- Job: a sunk pocket in a cabinet's side wall, so that the mains lead and the air regulator don't stick out where people pass.
- Datum: the middle of the mouth, on the wall's inner face. Depth runs into the cabinet, y to the rear, z up.
- The wall's opening is 230 (y) by 204 (z), and the pocket is joined to the wall around it.
- The air regulator stands 56 off its mounting face and needs about 74 by 144 of that face. It has two M5 screws 54 apart, level, with a 14 mm outlet midway between them that passes through the face.
- The mains lead comes through an M20 gland, which projects 22 into the pocket. The lead leaves toward the rear of the cabinet.
- A guard's edge stands 113 behind the mouth.
- Indoors, 200 a year.

The regulator sets the depth. It stands 56 mm off its wall, so 80 mm inside leaves 24 mm before anything reaches the mouth. The outside is then 81.5 mm deep, well short of the guard at 113.

A drawn or moulded tray would need a tool. At 200 a year I cut one cross-shaped blank from 1.5 mm DC01 and fold up four walls, then weld it into the cabinet and coat both together. Each side wall stops 2.25 mm short of the next one's inner face, which gives the bends room at the corners.

Inside it measures 230 by 204 mm, flush with the opening. The regulator goes on the back wall toward the front, 70 mm from the middle, with two 6.4 mm holes for clinch nuts. The gland's 20.5 mm hole is in the rear wall, 38 mm deep, so the lead heads straight to the rear and stays clear of the regulator.

The part in CadQuery (millimetres):

```python
"""Recess box. Shelters the mains entry and the air set; its mouth lies on x = 0."""

import cadquery as cq

CLINCH_HOLE = {3: 4.2, 4: 5.4, 5: 6.4}
SKIN = 1.5
RECESS = (80, 230, 204)
GLAND_AT, GLAND_HOLE = (38, RECESS[1] / 2, -21), 20.5
AIR_SET_AT = (RECESS[0], -70, 25)


def folded(plane, axis, width, span):
    """Folded sheet: a channel open towards x = 0, bent about an axis; the inner radius is one thickness."""
    bends = f">X and |{axis}"
    outer = (
        cq.Workplane(plane)
        .box(deep, width, span, centered=(False, True, True))
        .edges(bends)
        .fillet(2 * SKIN)
    )
    inner = (
        cq.Workplane(plane)
        .box(deep - SKIN, width - 2 * SKIN, span, centered=(False, True, True))
        .edges(bends)
        .fillet(SKIN)
    )
    return outer.cut(inner)


deep, wide, high = RECESS[0] + SKIN, RECESS[1] / 2 + SKIN, RECESS[2] / 2 + SKIN
box = folded("XY", "Z", 2 * wide, 2 * (high - 2.5 * SKIN))
box = box.union(folded("XZ", "Y", 2 * high, 2 * (wide - 2.5 * SKIN)))

gland_hole = cq.Workplane("XZ", origin=GLAND_AT).circle(GLAND_HOLE / 2).extrude(-SKIN)
air_set_holes = (
    cq.Workplane("YZ", origin=AIR_SET_AT)
    .circle(16 / 2)
    .pushPoints([(-27, 0), (27, 0)])
    .circle(CLINCH_HOLE[5] / 2)
    .extrude(SKIN)
)

result = box.cut(gland_hole).cut(air_set_holes)
```
